A 24 V relay needs a part that carries the magnetic flux, about 27 µWb at 19.2 V, the lowest supply voltage, as the armature starts to move, from the rear of the coil's core to the armature's hinge. Measured from the point where the core's axis meets its seat, the hinge edge lies 18.2 mm forward and 13.4 mm up, and there a 1.5 mm armature with a 14.2 mm neck below 19 mm shoulders rocks through 2.7°; the 6 mm core ends in a 4 mm tenon, the 23.2 mm coil flange has a 2.4 mm pip 8 mm below the axis, and a deck 2.5 mm thick, its top 17.8 mm down, has slots of 4.2 x 1.6 mm centred 5.5 mm to each side. The return spring's rear hook pulls forward with 5.7 N, 16.7 mm up and 2.6 mm forward, under a cover 20.4 mm up; the air is dry, up to 40 °C, and the yearly need is 300,000.

The flux needs soft iron, and at 300,000 a year a progressive die can pierce and fold the whole bracket from 1.5 mm DC01 strip. It is annealed after forming, because cold-worked steel keeps more magnetism and could hold the armature. Nickel plating protects it from rust.

The leg is 19 mm wide, widening to 24 mm round the core. Its 19 x 1.5 = 28.5 mm² matches the section of the 6 mm core, 28.3 mm².

The spring anchor is a 3 mm lug lifted out of the top plate, which saves a separate piece. Its window leaves 12.8 x 1.5 = 19.2 mm², so the flux density there is 27 / 19.2 = 1.4 T, still short of saturation. The spring bends the lug's root with 5.7 x 4.05 / 1.125 = 21 MPa, which is little for this steel.

At the front, two ears leave a 14.4 mm notch. They guide the armature's neck with 0.1 mm a side and carry its shoulders. Two tangs pass through the deck and are spread from 4 to 5 mm beneath it. A 2.6 mm hole takes the coil's pip.

The model, in build123d:

```python
"""Yoke. Origin at the core's seat."""

from build123d import *

CUT = Mode.SUBTRACT
PLAY = 0.2
DECK_Z = 46.5
DECK_T = 2.5
DECK_TOP = DECK_Z + DECK_T
IRON, IRON_BEND, YOKE_HALF, YOKE_Y, BULGE_R, EAR_W = 1.5, 0.8, 9.5, 12.2, 12, 2.3
HINGE_Y = -6
HINGE_Z = 80.2
CORE_Z = 66.8
ANCHOR_Y = 7.5
LUG_W = 3
LUG_H = 6
SPRING_ARM = 3.3
TANG_X, TANG_W, TANG_OUT = 5.5, 4, 1.5
TENON_D = 4
PIP_D, PIP_DROP = 2.4, 8  # keys the bobbin to the yoke


def span(xs, ys, mode=Mode.ADD, r=0):
    """A rectangle between two x and two y, with corner radius r."""
    w, h = abs(xs[1] - xs[0]), abs(ys[1] - ys[0])
    with Locations((sum(xs) / 2, sum(ys) / 2)):
        return RectangleRounded(w, h, r, mode=mode) if r else Rectangle(w, h, mode=mode)


def about(half, middle=0):
    return middle - half, middle + half


def spring_lug(root, hinge):
    """A round-topped finger with two notches for the spring's hook."""
    with BuildSketch() as lug:
        span(about(LUG_W / 2), (root, hinge + LUG_H))
        fillet(lug.vertices().group_by(Axis.Y)[-1], 1.2)
        with Locations(*[(s * (LUG_W / 2 + 0.4), hinge + SPRING_ARM) for s in (-1, 1)]):
            Circle(0.9, mode=CUT)
    return lug.sketch


staked = True

top, front, foot, under = HINGE_Z - CORE_Z, HINGE_Y - YOKE_Y, DECK_TOP - CORE_Z, DECK_Z - CORE_Z
outer, anchor = IRON + IRON_BEND, ANCHOR_Y - YOKE_Y
with BuildPart() as yoke:
    with BuildSketch(Plane.XZ) as leg:
        Circle(BULGE_R)
        span(about(BULGE_R), (top - outer, top), CUT)
        span(about(YOKE_HALF), (foot, top - outer))
        Circle(TENON_D / 2, mode=CUT)
        with Locations((0, -PIP_DROP)):
            Circle((PIP_D + PLAY) / 2, mode=CUT)
        for x in (-TANG_X, TANG_X):  # tangs, spread under the deck
            spread = 1.25 if staked else 1
            span(about(TANG_W / 2, x), (under, foot))
            span(about(TANG_W / 2 * spread, x), (under - TANG_OUT / spread, under))
        fillet(leg.vertices().group_by(Axis.Y)[0], IRON / 2)
    extrude(amount=-IRON)
    with BuildSketch(Plane.XY.offset(top)):
        span(about(YOKE_HALF), (front - IRON + PLAY, -IRON_BEND))
        span(about(YOKE_HALF - EAR_W), (front - IRON, front), CUT)  # hinge notch
        span(about(LUG_W / 2 + IRON + 0.1), (anchor + outer - 9, anchor + outer), CUT, 0.75)
    extrude(amount=-IRON)
    with BuildSketch(Plane.XY.offset(top - outer)):
        span(about(YOKE_HALF), (0, IRON))
    revolve(axis=Axis((0, -IRON_BEND, top - outer), (1, 0, 0)), revolution_arc=90)
    with BuildSketch(Plane.XY.offset(top + IRON_BEND)):
        span(about(LUG_W / 2), (anchor, anchor + IRON))
    revolve(axis=Axis((0, anchor + outer, top + IRON_BEND), (1, 0, 0)), revolution_arc=90)
    with BuildSketch(Plane.XZ.offset(-anchor)):
        add(spring_lug(top + IRON_BEND, top))
    extrude(amount=-IRON)

result = yoke.part
```
